- It draws water through a pool robot's filter and throws it upward: about 11 m³/h.
- Datum: the motor's axis, z 0 where the flat on its shaft begins, z up.
- Shaft: stainless, 8 mm, flat 3 mm from the axis, ends at z 12 with an M4 thread inside. The M4 × 10 screw has a head 8 mm across and 3.1 mm high.
- Drive: 0.12 N m at 2,800 rpm, 0.18 N m at most, anticlockwise from above.
- Duct: bore 55.3 mm at z 1, narrowing to 54.8 mm at z 23; below z 1 its mouth flares.
- Over the blades, the bars of a grille begin at z 27. It snaps in from above, and a screwdriver's blade frees it. The motor's seal housing ends at z -7.5.
- It must come off upward with a screwdriver.
- Chlorinated water with fine sand that has passed the filter.
- 30,000 a year.

The duct sets the diameter. 52 mm leaves a tip gap of about 1.5 mm, which fine sand passes without jamming.

11 m³/h through the ring between hub and duct is 1.4 m/s. The four blades flatten from steep at the hub to 19° at the tip. There the pitch is 2π × 26 × tan 18.8° = 56 mm, or 2.6 m/s at 2,800 rpm, which leaves margin for slip and the filter's resistance. The flow is to be tested.

The blades are 2.6 mm thick, measured along the axis, in glass-filled PP, which is stiff and doesn't swell. They don't overlap from above, so the mould opens straight, with its parting along the middle of each blade. For this the hub is a straight 14.4 mm cylinder, without draft, from z 2.5 to z 13.5, and tapers 1° only beyond. A hub that tapers from z 8 to both ends would leave undercuts of up to 0.07 mm over the blades' low edges and under their high ones.

The 14.4 mm hub has a D-shaped bore. At 0.18 N m the flat bears about 6 MPa over its 12 mm. The screw sits in a recess on a 2.5 mm floor, and its head ends at z 17.6, well under the grille. The water's drag turns the propeller in the sense that tightens the screw.

The model, in build123d:

```python
"""Propeller."""

from math import radians, tan
from build123d import *

def lean(height, draft=1.0):
    return abs(height) * tan(radians(draft))


WALL = 2.5
SEAT_DRAFT = 0.55  # on fits and pilot holes
DUCT_R = 27.5
PROP_R, PROP_Z, PROP_H, PROP_BLADES = DUCT_R - 1.5, 186, 16, 4
BLADE_SECTIONS = [(4.5, 7, 11), (PROP_R + 0.5, 27, 9)]  # radius, chord, rise
SHAFT_D = 8
SHAFT_FLAT = 3
SHAFT_END_Z = PROP_Z + 12
SUB = Mode.SUBTRACT


def turned(*points):
    """A body of revolution about z through (radius, z)."""
    return Solid.revolve(Face(Wire.make_polygon([(r, 0, z) for r, z in points])), 360, Axis.Z)


def post(d, z0, z1, at=(0, 0), draft=0.75):
    """A boss or a cored hole: d across at z0, with draft toward z1."""
    return Pos(*at) * turned((0, z0), (d / 2, z0), (d / 2 - lean(z1 - z0, draft), z1), (0, z1))


def block(xs, ys, z0, z1, draft=0.75, corner=0):
    """A pad, rib or pocket with this plan at z0, and draft toward z1."""
    (x0, x1), (y0, y1) = sorted(xs), sorted(ys)
    plans = []
    for z, inset in ((z0, 0), (z1, lean(z1 - z0, draft))):
        plan = Face.make_rect(x1 - x0 - 2 * inset, y1 - y0 - 2 * inset, Plane(((x0 + x1) / 2, (y0 + y1) / 2, z)))
        plans.append(plan.fillet_2d(max(corner - inset, 0.5), plan.vertices()) if corner else plan)
    return Solid.make_loft([plan.outer_wire() for plan in plans], True) if draft else Solid.extrude(plans[0], (0, 0, z1 - z0))


def flatted(d, flat, z0, z1, draft=0.0):
    """A D-section, its flat toward +x."""
    return post(d, z0, z1, draft=draft) & block((-d, flat), (-d, d), z0, z1, draft)


def blade(down, up):
    """A twisted blade, between two heights over its middle surface."""
    sections = [[(x, s * chord / 2, PROP_H / 2 - s * rise / 2 + h) for s, h in ((-1, down), (1, down), (1, up), (-1, up))] for x, chord, rise in BLADE_SECTIONS]
    return Solid.make_loft([Wire.make_polygon(points) for points in sections], True)


floor = SHAFT_END_Z - PROP_Z
with BuildPart() as part:
    with PolarLocations(0, PROP_BLADES):
        add(blade(-1.3, 1.3))
    add(post(2 * PROP_R, 0, PROP_H, draft=0), mode=Mode.INTERSECT)
    r, taper = 7.2, 2.5  # the hub tapers only at its ends: between the blades' edges it is straight, so that the mould opens
    add(turned((0, 0), (r - lean(taper), 0), (r, taper), (r, PROP_H - taper), (r - lean(taper), PROP_H), (0, PROP_H)))
    add([flatted(SHAFT_D + 0.24, SHAFT_FLAT + 0.12, 0, floor, SEAT_DRAFT), post(4.5, 0, PROP_H, draft=0), post(9, PROP_H, floor + WALL, draft=2)], mode=SUB)

result = part.part
```
